Wanted: a link between a tension spring and two small bushes on a robot rod, 1,800 a year.

- Datum: the axis of the bushes.
- Bushes: plastic, 9 mm outside, middles 33 mm apart, each with a round-bottomed groove 1.7 mm wide and 7 mm across at its root. They turn on their pin, and the link turns with them.
- Between the bushes stands the rod end, 19 mm round, centred on the same axis; the link stays clear of it.
- An equal link faces this one, on an axis 100 mm away. The spring between them has 2 mm wire and measures 51.2 mm inside its loops before the links give under its working pull of 80 N.
- The pull must pass through the bushes' axis.
- 160 N while a rod is lifted off.
- Fitters put it on and take it off without tools.
- Splashes.

A single piece of 1.6 mm wire does this, bent in one run: hook, vee, hook. Spring-hard 301 stainless lets the hooks snap on and stands splashes.

The wire beds in the 1.7 mm grooves. Each hook wraps 198° of its bush, 18° more than half, and ends in a flared tip. It has to spring 0.36 mm to pass the groove's root, which a hand can do, and then it stays on.

From each hook the wire runs straight for almost 7 mm before the knee, so that the bush's rim, 4.5 mm in radius, gets past on the way in. The legs then close at 42° to the line of pull and clear the rod end. They meet in a 3 mm bend, which centres the spring's loop. The wire crosses there 25.2 mm from the axis, as the spacing asks. The wire leaves one side of the bushes, so the stirrup tilts by about 10° until the pull runs through their axis.

CAD program (CadQuery, mm):

```python
"""Stirrup. A vee of wire with a hook at each end, round the bushes on the X axis."""

import math
import cadquery as cq

PIN_SHOULDER = 13.9
BUSH_GROOVE = (7, 1.7)  # root and width; its round bottom beds the stirrup's wire
CLIP_X = 19.1
WIRE_D, STIRRUP_KNEE, STIRRUP_BEND, STIRRUP_ANGLE = 1.6, 8, 3, 42  # the knee leaves the bush's rim a way into the hook
HOOK_WRAP, HOOK_FLARE = 198, 45  # an open hook with a flared tip, which springs 0.36 as it snaps onto its bush


def sin(angle):
    return math.sin(math.radians(angle))


def cos(angle):
    return math.cos(math.radians(angle))


HOOK_X, HOOK_R = (PIN_SHOULDER + CLIP_X) / 2, (BUSH_GROOVE[0] + WIRE_D) / 2
STIRRUP_APEX = STIRRUP_KNEE + HOOK_X * cos(STIRRUP_ANGLE) / sin(STIRRUP_ANGLE)

flare_y, flare_z = -(HOOK_R + STIRRUP_BEND) * sin(HOOK_WRAP), (HOOK_R + STIRRUP_BEND) * cos(HOOK_WRAP)


def hook_points(x):
    """The flare's three points, then the wrap's, from the tip inwards."""
    flare = [(x, flare_y + STIRRUP_BEND * sin(HOOK_WRAP - a), flare_z - STIRRUP_BEND * cos(HOOK_WRAP - a)) for a in (HOOK_FLARE, HOOK_FLARE / 2, 0)]
    wrap = [(x, -HOOK_R * sin(a), HOOK_R * cos(a)) for a in (HOOK_WRAP, HOOK_WRAP / 2, 0)]
    return [cq.Vector(*p) for p in flare + wrap]


def hook_arcs(points):
    return [cq.Edge.makeThreePointArc(*points[:3]), cq.Edge.makeThreePointArc(*points[3:])]


# the vee, with its knees and apex rounded to the bend radius
knee_t = STIRRUP_BEND * math.tan(math.radians(STIRRUP_ANGLE / 2))
knee_x, knee_y = HOOK_X - knee_t * sin(STIRRUP_ANGLE), STIRRUP_KNEE + knee_t * cos(STIRRUP_ANGLE)
apex_x = STIRRUP_BEND * cos(STIRRUP_ANGLE)
apex_y = STIRRUP_APEX - apex_x * cos(STIRRUP_ANGLE) / sin(STIRRUP_ANGLE)
vee = (
    cq.Workplane("XY", origin=(0, 0, HOOK_R))
    .moveTo(-HOOK_X, 0)
    .lineTo(-HOOK_X, STIRRUP_KNEE - knee_t)
    .tangentArcPoint((-knee_x, knee_y), relative=False)
    .lineTo(-apex_x, apex_y)
    .tangentArcPoint((apex_x, apex_y), relative=False)
    .lineTo(knee_x, knee_y)
    .tangentArcPoint((HOOK_X, STIRRUP_KNEE - knee_t), relative=False)
    .lineTo(HOOK_X, 0)
    .wire()
    .val()
)

left = hook_arcs(hook_points(-HOOK_X))
right = hook_arcs(hook_points(HOOK_X)[::-1])
path = cq.Wire.assembleEdges(left + vee.Edges() + right)

tip = cq.Plane(origin=left[0].startPoint(), xDir=(1, 0, 0), normal=left[0].tangentAt(0))
stirrup = cq.Workplane(tip).circle(WIRE_D / 2).sweep(path)

result = stirrup
```
